Two upright mast rails, each 60 × 20 mm, must be joined about two thirds of the way up so that they bend together when a person pushes one sideways with 50 N. Their centres are 104 mm apart, and their wide sides diverge toward the robot's front, each 30° from the fore-and-aft line; the faces that look toward each other have slots for M5 nuts on the centre line and 20 mm forward of it. Guide wheels run along both narrow edges: from 28 mm off each rail's centre they reach 5.5 mm from its middle plane toward the other rail, and from 42 mm off it their screws reach 10.5 mm. The greenhouse is hot and sunny, and the need is two a year.

Because the rails stand at an angle, the tie is a bent bar with a constant section, which suits a printer better than a brake. I print it in ASA with that section flat on the bed. A sideways push then bends the material within its layers and does not pull them apart.

Two flaps, 8.5 mm thick, lie on the rails' facing sides, and a web about 16 mm thick joins them. The flaps end 26 mm from the rail's centre at the rear and 30 mm at the front, so the guide wheels and their screws run past.

The tie is 120 mm high. Each rail gets four M5 screws, in both slots and 80 mm apart in height, so the joint also resists one rail twisting or sliding against the other. Three 5.5 mm holes run through the web.

The model, in CadQuery:

```python
"""Rail tie."""

from math import cos, radians, sin
import cadquery as cq

rail_y, rail_angle = 52, 210
rail_t = 20
tie_h = 120
tie_t = 8.5
tie_screw_z = 40


def turned(point, angle):
    x, y = point
    return (x * cos(radians(angle)) - y * sin(radians(angle)), x * sin(radians(angle)) + y * cos(radians(angle)))


def on_rail(u, n):
    """A point of the left rail's frame, in plan: u runs forward along the wide face, n square to it, away from the other rail."""
    x, y = turned((u, n), rail_angle)
    return (x, y - rail_y)


def both(half):
    return (-half, half)


tie_screws = [(u, z) for u in (0, 20) for z in both(tie_screw_z)]


def make_rail_tie():
    back = -rail_t / 2
    left = [on_rail(u, n) for u, n in ((-26, back), (30, back), (30, back - tie_t), (-12, back - tie_t))]
    tie = (
        cq.Workplane("XY")
        .polyline(left + [(x, -y) for x, y in left[::-1]])
        .close()
        .extrude(tie_h / 2, both=True)
    )

    rail_face = cq.Plane(
        origin=(*on_rail(0, back), 0),
        xDir=(*turned((1, 0), rail_angle), 0),
        normal=(*turned((0, 1), rail_angle), 0),
    )
    rail_holes = cq.Workplane(rail_face).pushPoints(tie_screws).circle(5.5 / 2).extrude(-tie_t)
    middle_holes = (
        cq.Workplane("YZ", origin=(left[0][0], 0, 0))
        .pushPoints([(0, z) for z in (-46, -3, 40)])
        .circle(5.5 / 2)
        .extrude(-30)
    )
    return tie.cut(rail_holes).cut(rail_holes.mirror("XZ")).cut(middle_holes)


result = make_rail_tie()
```
